- Joins a bought air actuator to the rear of a tubular housing, on one axis.
- Datum: the actuator's front face; minus is toward the housing's front.
- Actuator: 29 mm across; pilot 8.96 mm across, reaching to -3; three M3 holes, 6 deep, on a 24 mm circle at 90, 210 and 330 degrees.
- Its air fittings are 9 mm across, centred at 9.5.
- Housing: bore 35 mm, from a step at -3.5 to its end at 4.5. Countersunk M2.5 screws come in radially at 1.3, at 60, 180 and 300 degrees, with their tips at radius 14.9.
- A drive hub turns in front, ending at -5.
- Torque: 0.24 N m when the actuator hits a stop.
- 5 to 60 C. Yearly need: 300.

Axial screws hold the actuator and radial screws hold the housing, so the part is a shallow cup: a floor for the first and a rim for the second.

The floor is 3.5 mm thick. It takes the whole pilot in a 9 mm hole, which centres the actuator, and countersinks for three M3 screws, whose heads stay clear of the turning hub. An M3 x 8 screw then reaches 4.5 mm into the 6 mm holes.

The rim is 34.92 mm outside and 29.3 inside, 2.8 mm thick. The M2.5 screws find about 2.5 mm of thread there, so I choose 303 stainless, which cuts freely and holds a short thread better than aluminium. Their tips stop 0.4 mm from the actuator.

At 8 mm overall the cup ends level with the housing, 0.5 mm before the air fittings. Turning, drilling and tapping make all of it.

The part in build123d (millimetres):

```python
"""Adapter. Here z = 0 is the floor's front face, at -3.5 from the brief's datum; plus is toward the rear in both.
Names that end in _Z are stations on the product's axis, where the brief's datum is at 93."""

from build123d import *

CLEAR = {2.5: 2.7, 3: 3.2}
SUNK_HEAD = {2.5: 5.6, 3: 6.72}
EDGE = 0.4
WIDE_PLAY = 0.08
SHOULDER_Z = 33.5
RADIAL_AT = (60, 180, 300)  # housing screws
HOUSING_L = 64
REAR_SCREW_Z = 94.3
ACTUATOR_Z = 93
PILOT_D = 9
MOUNT_CIRCLE = 24
MOUNT_AT = 90
ADAPTER_D, ADAPTER_T, CUP_D = 35, 3.5, 29.3
ADAPTER_Z = ACTUATOR_Z - ADAPTER_T
ADAPTER_L = SHOULDER_Z + HOUSING_L - ADAPTER_Z
UP = (Align.CENTER, Align.CENTER, Align.MIN)
CUT = Mode.SUBTRACT


def disc(d, start, end, mode=Mode.ADD):
    with Locations((0, 0, start)):
        Cylinder(d / 2, end - start, align=UP, mode=mode)


def rims(builder, *circles):
    """The round edges at each (diameter, height)."""
    return [e for e in builder.edges().filter_by(GeomType.CIRCLE) for d, z in circles
            if abs(2 * e.radius - d) < 1e-3 and (e.arc_center - Vector(0, 0, z)).length < 1e-3]


def radial(angle, r, z):
    """A place on a round face, its z pointing outward and its x toward the part's minus z."""
    return Rot(Z=angle) * Pos(r, 0, z) * Rot(Y=90)


with BuildPart() as adapter:
    disc(ADAPTER_D - WIDE_PLAY, 0, ADAPTER_L)
    chamfer(rims(adapter, (ADAPTER_D - WIDE_PLAY, 0)), EDGE)
    disc(CUP_D, ADAPTER_T, ADAPTER_L, CUT)
    Hole(PILOT_D / 2)
    with PolarLocations(MOUNT_CIRCLE / 2, 3, MOUNT_AT), Locations(Rot(X=180)):
        CounterSinkHole(CLEAR[3] / 2, SUNK_HEAD[3] / 2, ADAPTER_T, 90)
    with Locations(*[radial(a, ADAPTER_D / 2, REAR_SCREW_Z - ADAPTER_Z) for a in RADIAL_AT]):
        Hole(2.5 / 2, 5)

result = adapter.part
```
